- Holds one rear corner of a removable canopy off the frame of a small unmanned helicopter.
- Inner neighbour: a 2.5 mm frame plate with a 3.4 mm hole. Its outer face is the datum.
- Outer neighbour: a rubber grommet in the canopy, 12 mm across and 8 mm long, with a 3.1 mm hole. Its inner end lies 30.5 mm out from the datum, in line with the plate's hole.
- The canopy comes off by hand for service; the plate's side is seldom undone.
- Load: canopy of 0.4 kg on four such points, 2 N each at 2 g; and a sideways push of 50 N from a hand while it is fitted.
- Outdoors, rinsed daily. 400 a year.

A round bar with a thread in each end does the job: one M3 screw from inside the plate, one thumb screw through the grommet. I saw it from 8 mm 6061 bar, face it to 30.5 mm, then drill and tap both ends, so the outside needs no machining.

Eight millimetres leaves 2.5 mm of wall round the M3 thread. A 50 N push at the grommet's middle gives 50 x 34.5 = 1.7 N m at the foot, about 35 MPa in the threaded section.

The threads are 8 mm deep. The plate's screw can use 5.5 mm of that and the thumb screw 6 mm. Solid metal remains between the two holes. The outer edges are broken 0.5 mm.

The model, in FreeCAD:

```python
"""Rear canopy post."""

import FreeCAD as App
import Part
from FreeCAD import Vector

POSTS = {"Rear canopy post": (-75, 480, 30.5), "Front canopy post": (200, 376, 49)}  # x, z, length
Z = Vector(0, 0, 1)
THREAD = {2.5: 0.45, 3: 0.5, 4: 0.7, 5: 0.8, 6: 1}


def bore(piece, point, along, d, depth):
    """A plain hole from a point."""
    return piece.cut(Part.makeCylinder(d / 2, depth, point, along))


def tapped(piece, point, along, d, depth):
    """A blind thread, and the core hole that runs on under it."""
    piece = bore(piece, point, along, d, depth)
    return bore(piece, point, along, d - THREAD[d], depth + 2 * THREAD[d])


length = POSTS["Rear canopy post"][2]

piece = Part.makeCylinder(8 / 2, length)
piece = piece.makeChamfer(0.5, [e for e in piece.Edges if isinstance(e.Curve, Part.Circle)])
piece = tapped(piece, Vector(0, 0, 0), Z, 3, 8)
piece = tapped(piece, Vector(0, 0, length), -Z, 3, 8)

result = piece
Part.show(result)
```
